At the elbow of a baggage robot's arm, the upper arm ends in a piece that carries the elbow's drive module. Take the module's mounting face as zero, with the elbow's axis square to it. Behind the face the module is a cylinder of 93; in front, its reducer is 146 across. Twelve M5 screws come through on a circle of 132, the first 15° from the arm's direction. The upper arm is a 96 × 4 aluminium tube, square to the elbow's axis and centred 30 behind the face. Its end stands 82 from that axis, and it will be welded on. The elbow sees 480 N m at peak, with 57 kg hanging beyond it. One goes into each robot, 40 a year.

The module wants an accurate face and bore, and the tube wants a weld that pulls both. So I mill the piece from a 6061 block, leave the seats with stock, and finish face and pilot after welding.

A barrel of 108, 67 long and bored 93.05, holds the module's body with a 7.5 mm wall. At its mouth a 150 flange, 17 thick, takes ten of the M5 threads, 11.5 deep; the two nearest the arm go into the boss.

Toward the arm the barrel runs out into a solid round boss of 96, the tube's own diameter, which ends at 82. A spigot 12 long lines the tube up and backs the seam. There the moment is 480 plus 57 × 9.81 × 0.082, or 526 N m; on the tube's 25,500 mm³ that is 21 N/mm², modest even for softened metal.

The arm's axis lies only 30 behind the face, so the boss would stand 18 in front of it. I cut it level out to 75 from the elbow's axis, which clears the reducer by 2.

The model, in CadQuery:

```python
"""Elbow housing. z = 0 is the face that the module is screwed to; x points back to the shoulder."""

import math
import cadquery as cq

PITCH = 0.8
LEAD_IN = 0.5
SLIP = 0.05
WELD_GAP = 0.2
ARM_D = 96
ARM_WALL = 4
ARM_Y = -88
ELBOW_BOSS_END = 82
ARM_SPIGOT = 12
ARM_RECESS = 76
BELL_D, BELL_T, BELL_Y, ELBOW_D, ELBOW_L, ELBOW_NECK = 150, 17, -58, 108, 67, 55
RING_PCD, SCREWS, M, BODY_D = 132, 12, 5, 93

ELBOW_AXIS = ARM_Y - BELL_Y


def teardrop(d, reach, width):
    """A circle that runs out along +x in a flat end."""
    angle = math.atan2(width / 2, reach) + math.acos(d / 2 / math.hypot(reach, width / 2))
    x, y = d / 2 * math.cos(angle), d / 2 * math.sin(angle)
    return (
        cq.Workplane("XY")
        .moveTo(x, -y)
        .lineTo(reach, -width / 2)
        .lineTo(reach, width / 2)
        .lineTo(x, y)
        .threePointArc((-d / 2, 0), (x, -y))
        .close()
    )


def arm_boss(z, root, end):
    """Runs along x from root to end, where the tube butts on it over a spigot."""
    spigot, tip = ARM_D / 2 - ARM_WALL - WELD_GAP / 2, end + ARM_SPIGOT
    return (
        cq.Workplane("XY", origin=(0, 0, z))
        .polyline([
            (root, 0),
            (root, ARM_D / 2),
            (end, ARM_D / 2),
            (end, spigot),
            (tip - LEAD_IN, spigot),
            (tip, spigot - LEAD_IN),
            (tip, ARM_RECESS / 2),
            (end, ARM_RECESS / 2),
            (end, 0),
        ])
        .close()
        .revolve(360, (0, 0, 0), (1, 0, 0))
    )


half_chord = math.sqrt((BELL_D / 2) ** 2 - ELBOW_NECK**2)
bell = (
    cq.Workplane("XY")
    .moveTo(ELBOW_NECK, -half_chord)
    .lineTo(ELBOW_NECK, half_chord)
    .threePointArc((-BELL_D / 2, 0), (ELBOW_NECK, -half_chord))
    .close()
    .extrude(-BELL_T)
)

# room for the reducer
room = cq.Workplane("XY").box(BELL_D, BELL_D, ARM_D, centered=(True, True, False))

# the module's bore, with its mouth chamfered
bore_r = (BODY_D + SLIP) / 2
bore = (
    cq.Workplane("XZ")
    .polyline([(0, 0), (bore_r + LEAD_IN, 0), (bore_r, -LEAD_IN), (bore_r, -ELBOW_L), (0, -ELBOW_L)])
    .close()
    .revolve(360, (0, 0, 0), (0, 1, 0))
)

housing = (
    teardrop(ELBOW_D, ELBOW_NECK, ARM_D)
    .extrude(-ELBOW_L)
    .union(bell)
    .union(arm_boss(ELBOW_AXIS, ELBOW_NECK, ELBOW_BOSS_END))
    .cut(room)
    .cut(bore)
)

# blind threads, drilled three pitches deeper
for d, deep in ((M, 11.5), (M - PITCH, 11.5 + 3 * PITCH)):
    housing = housing.cut(
        cq.Workplane("XY")
        .polarArray(RING_PCD / 2, 180 / SCREWS, 360, SCREWS)
        .circle(d / 2)
        .extrude(-deep)
    )

result = housing
```
